A prosthetic fingertip is split lengthwise at z = 0, and this is its half on the little finger's side. From the middle joint, x runs to the tip and y to the palm. The joint's 3 mm pin turns here, inside a gap 10.5 mm wide, with a return spring round it, 5.45 mm inside and 6.8 mm long. The spring's 10 mm rear leg lies on this half's side and swings about 100° toward the palm as the finger shuts; its front leg rests on the other half. A 2 mm pin at (4.2, 5) holds a 2.5 mm coupling bar that can pull 640 N, shared by both halves. The other half has blind pilots for 1.6 mm screws at (7.5, −3.4), (31, 1.4) and (42.5, 7.7). A rubber pad covers the palm side beyond x = 28, and its T-shaped root, 5 mm wide across the split, sits at (36, 8.3), leaning 19°. The tip may reach x = 50. Make 1,200 a year.

Split at z = 0, all the rooms for bar, spring and pad open toward one face, so a plain two-part mould makes this half in PA6-GF30, with draft away from the split on its outline, counterbores and hollow. Straight walls, up to 3.5 mm deep, would drag on the mould, so the rooms for bar, spring and pad root widen toward the split by 0.5°, up to 0.03 mm a side, and the arbor narrows as much. All are true at their floors, because the spring room's roof clears the coils by only 0.025 mm. The coupling pin's boss and the hub's shoulder taper by 1° like the outline, and the 1.8 mm screw holes widen by 0.5° toward their counterbores.

Round the joint's pin stands a 4.9 mm arbor that carries the spring, in a room 3.5 mm deep. The room's roof on the palm side ends at x = −2, so that the spring's rear leg can swing past it. The hub stops 5 mm from the split, which leaves the whole fingertip 0.5 mm of play in its gap.

The coupling pin is pressed into a reamed 1.98 mm hole. Here the nylon is about 2.5 mm long beside the bar, so half the worst pull bears on it with 320 / (2 × 2.5) = 64 MPa.

Counterbores sink the three screw heads to 2 mm from the split. The pad's root is trapped in a bed shared with the other half, so the rubber cannot peel off. A hollow at mid-length leaves 1.6 to 3 mm of wall where the section would be thick enough to sink.

The part in FreeCAD (millimetres):

```python
"""Long distal lid."""

import math

import FreeCAD as App
import Part
from FreeCAD import Vector

CRANK = (4.2, 5)  # cross link's pin in the distal link
PIP_D = 3
PLAY = 0.05
PIN_SEAT = 1.98
KNUCKLE_W = 8
LINK_GAP = 2.9
DISTAL_HUB_W, SPRING_GAP, SPRING_ARBOR, SHELL_SCREW_Z = 10, 7, 4.9, 2
SPRING_GAP_HALF = SPRING_GAP / 2
SPRING_ROOF_END = -2  # the spring room's roof ends short of the rear leg in the shut finger
LID = -1  # this half lies at z < 0, the little finger's side; the screws enter here and end in the other half's blind pilots, so that the index flank is smooth
DISTAL = dict(
    rows=[(-6, -6.6, 4.6, 6.2), (0, -6.8, 4.8, 6.7), (7, -6.7, 5, 7.3), (15, -6.2, 5.6, 7.4), (22, -5.7, 6.2, 7), (26, -5, 7, 6.8), (30, -2.6, 9.2, 6.6),
          (34, 0.4, 11.2, 6.6), (41, 3.5, 13.4, 6.2), (44.5, 5.6, 13.3, 5), (46, 7.5, 12.1, 3.1), (46.5, 9.2, 10.6, 1)],
    pad=[(26.5, 10), (30.5, 6.4), (48, 12.4), (48, 18), (26.5, 18)], nail=[(32.5, -2.5), (34.3, 1, 2), (47, 6.4), (47, -2.5)],
    screws=[(7.5, -3.4), (31, 1.4), (42.5, 7.7)], hollow=((15, -0.3), (23, 0.4), 7.4, 4.4), root=(36, 8.3, 19))
ROOT, ROOT_W = [(1.4, 0.5), (1.4, -1), (2.4, -1, 0.3), (2.4, -2.5, 0.4)], 5  # half of the T by which a pad is trapped between its shells
SPRING_WIRE = 0.65
SPRING_R = 3.05
SPRING_LEAN = 18


def outline(points, grow=0):
    """A wire through corners (x, y) or (x, y, radius), grown outward if asked."""
    corners = [Vector(*p[:2]) for p in points]
    if sum(a.cross(b).z for a, b in zip(corners, corners[1:] + corners[:1])) < 0:
        return outline(points[::-1], grow)
    turns = []
    for before, corner, after, given in zip(corners[-1:] + corners, corners, corners[1:] + corners, points):
        come, go = (corner - before).normalize(), (after - corner).normalize()
        half = math.atan2(come.cross(go).z, come.dot(go)) / 2
        out = (come + go).normalize().cross(Vector(0, 0, 1))
        tip = corner + out * (grow / math.cos(half))
        radius = math.copysign(given[2], half) + grow if len(given) == 3 else 0
        reach = radius * math.tan(half)
        turns.append([tip - come * reach, tip - out * (radius * (1 / math.cos(half) - 1)), tip + go * reach] if radius else [tip])
    edges = []
    for this, following in zip(turns, turns[1:] + turns):
        if len(this) == 3:
            edges.append(Part.Arc(*this).toShape())
        edges.append(Part.LineSegment(this[-1], following[0]).toShape())
    return Part.Wire(edges)


def oblong(a, b, width):
    """A wire round a round-ended bar from a to b."""
    a, b = Vector(*a), Vector(*b)
    along = (b - a).normalize() * (width / 2)
    across = Vector(-along.y, along.x, 0)
    return Part.Wire([
        Part.LineSegment(a - across, b - across).toShape(),
        Part.Arc(b - across, b + along, b + across).toShape(),
        Part.LineSegment(b + across, a + across).toShape(),
        Part.Arc(a + across, a - along, a - across).toShape(),
    ])


def ruled(lower, start, upper, end):
    """A solid with straight flanks between two flat wires, set at their heights."""
    return Part.makeLoft([lower.translated(Vector(0, 0, start)), upper.translated(Vector(0, 0, end))], True, True)


def pad(a, b, width, start, end, taper):
    """A round-ended bar from one height to another, which narrows on the way."""
    narrowing = 2 * abs(end - start) * math.tan(math.radians(taper))
    return ruled(oblong(a, b, width), start, oblong(a, b, width - narrowing), end)


def drafted(points, start, end, cut=True, degrees=1):
    """A solid with the outline true at z = 0 and draft away from there; a cut widens, the rest narrows."""
    slope = math.tan(math.radians(degrees)) * (1 if cut else -1)
    return ruled(outline(points, slope * abs(start)), start, outline(points, slope * abs(end)), end)


def room(shape, floor):
    """From the split to its floor, where shape(0) is true; half a degree of draft widens it toward the split."""
    slope = math.tan(math.radians(0.5))
    return ruled(shape(slope * abs(floor)), 0, shape(0), floor)


def drill(body, places, d, start, end, taper=0):
    """Cuts round holes upward from start to end, which narrow on the way if tapered."""
    length = end - start
    for x, y in places:
        base = Vector(x, y, start)
        if taper:
            tool = Part.makeCone(d / 2, d / 2 - length * math.tan(math.radians(taper)), length, base)
        else:
            tool = Part.makeCylinder(d / 2, length, base)
        body = body.cut(tool)
    return body


def polar(radius, degrees, about=(0, 0)):
    return about[0] + radius * math.cos(math.radians(degrees)), about[1] + radius * math.sin(math.radians(degrees))


def even(rows, count):
    """Rows at even steps, on curves through the given ones that never overshoot."""
    steps = [math.hypot(b[0] - a[0], max(abs(v - u) for u, v in zip(a[1:], b[1:]))) for a, b in zip(rows, rows[1:])]
    rates = [[(v - u) / h for u, v in zip(a, b)] for a, b, h in zip(rows, rows[1:], steps)]
    slopes = [rates[0], *([2 * p * q / (p + q) if p * q > 0 else 0 for p, q in zip(a, b)] for a, b in zip(rates, rates[1:])), rates[-1]]
    out = []
    for i in range(count):
        s, k = i * sum(steps) / (count - 1), 0
        while k < len(steps) - 1 and s > steps[k]:
            s, k = s - steps[k], k + 1
        t, h = s / steps[k], steps[k]
        out.append([(1 + 2 * t) * (1 - t) ** 2 * a + t * (1 - t) ** 2 * h * p + t * t * (3 - 2 * t) * b + t * t * (t - 1) * h * q
                    for a, b, p, q in zip(rows[k], rows[k + 1], slopes[k], slopes[k + 1])])
    return out


def oval(below, above, count):
    """Points (u, v) round a unit section; fullness 2 is a circle and 6 nearly a square, below and above u = 0."""
    for k in range(count):
        u, v = polar(1, 180 + 360 * (k + 0.5) / count)
        full = above if u > 0 else below
        size = (abs(u) ** full + abs(v) ** full) ** (1 / full)
        yield u / size, v / size


def section(x, y0, y1, half, below, above, count=20):
    return [Vector(x, (y0 + y1 + u * (y1 - y0)) / 2, v * half) for u, v in oval(below, above, count)]


def spline(points, first_way, last_way):
    """A smooth cubic through points at parameters 0, 1, 2..., with the given derivatives at its ends."""
    last = len(points) - 1
    poles = [points[0], points[0] + first_way / 3, *points[1:-1], points[-1] - last_way / 3, points[-1]]
    for _ in range(40):  # the inner poles settle where the curve meets the points
        for k in range(1, last):
            before = 1 / 4 if k == 1 else 1 / 6
            after = 1 / 4 if k == last - 1 else 1 / 6
            poles[k + 1] = (points[k] - poles[k] * before - poles[k + 2] * after) / (1 - before - after)
    curve = Part.BSplineCurve()
    curve.buildFromPolesMultsKnots(poles, [4] + [1] * (last - 1) + [4], [float(k) for k in range(last + 1)], False, 3)
    return curve.toShape()


def hoop(ring):
    """Two splines that close smoothly through the points."""
    count, edges = len(ring), []
    for first, last in ((0, count // 2), (count // 2, count)):
        ways = [((ring[(k + 1) % count] - ring[k - 1]) * 8 - (ring[(k + 2) % count] - ring[k - 2])) / 12 for k in (first, last)]
        edges.append(spline([ring[k % count] for k in range(first, last + 1)], *ways))
    return Part.Wire(edges)


def limb(rows, count, below, above):
    """A body that is symmetric about z = 0, through rows (x, y0, y1, half width)."""
    return Part.makeLoft([hoop(section(*row, below, above)) for row in even(rows, count)], True, False, False, 8)


def pad_root(place, grow=0):
    x, y, lean = place
    root = outline(ROOT + [(-u, *rest) for u, *rest in ROOT[::-1]], grow)
    return root.rotated(Vector(0, 0, 0), Vector(0, 0, 1), lean).translated(Vector(x, y, 0))


def distal_core(side):
    """The rooms for cross link and spring, which leave the spring's arbor, the hollow, and the bed of the pad's root."""
    ledge, (*hollow, depth) = polar(SPRING_R + SPRING_WIRE / 2, SPRING_LEAN - 90), DISTAL["hollow"]
    core = room(lambda grow: outline([(-8, -1), (7.5, 1.8, 1), (7.5, 10), (-8, 10)], grow), side * LINK_GAP / 2)
    core = core.fuse(room(lambda grow: outline([(-8, -9), (3, -9), polar(2.4, SPRING_LEAN, ledge), polar(8.2, SPRING_LEAN, ledge), (8, 1.6), (1.2, 3.4),
                                                (SPRING_ROOF_END, 3.4), (SPRING_ROOF_END, 6), (-8, 6)], grow), side * SPRING_GAP_HALF))
    core = drill(core, [(0, 0)], SPRING_ARBOR, side * SPRING_GAP_HALF, -side, taper=0.5)  # the arbor narrows toward the split
    core = core.fuse(pad(*hollow, 0, side * depth, taper=8))
    return core.fuse(room(lambda grow: pad_root(DISTAL["root"], 0.05 + grow), side * (ROOT_W / 2 + 0.05)))


side = LID

part = limb(DISTAL["rows"], 30, 2.5, 2.7)
part = part.fuse(pad((1, 1.2), CRANK, 6.4, -side, side * KNUCKLE_W / 2, taper=1))  # starts past the split, where the outline trims it
part = part.common(drafted([(-4.6, -7.2, 6), (60, -7.2), (60, 20), (-1, 20), (-1, 5.6), (-4.6, 2.6, 3)], 0, side * 9, cut=False))
part = part.cut(drafted(DISTAL["pad"], 0, side * 9))
part = part.cut(drafted(DISTAL["nail"], 0, side * 9))
part = part.cut(drafted([(-8, -9), (-1, -9), (-1, -4.8), (4, -4.8, 3.7), (8, 10), (-8, 10)], side * DISTAL_HUB_W / 2, side * 9))

# for 1.6 mm tapping screws across the shell's split at z = 0, with counterbores for the heads
part = drill(part, DISTAL["screws"], 1.85, side * (SHELL_SCREW_Z + 1), -side, taper=0.5)  # 1.8 at the split
part = drill(part, DISTAL["screws"], 3.5, side * 12, side * SHELL_SCREW_Z, taper=1)

part = part.cut(distal_core(side))
part = drill(part, [(0, 0)], PIP_D + PLAY, -9, 9)
part = drill(part, [CRANK], PIN_SEAT, -9, 9)

result = part.removeSplitter()
Part.show(result)
```
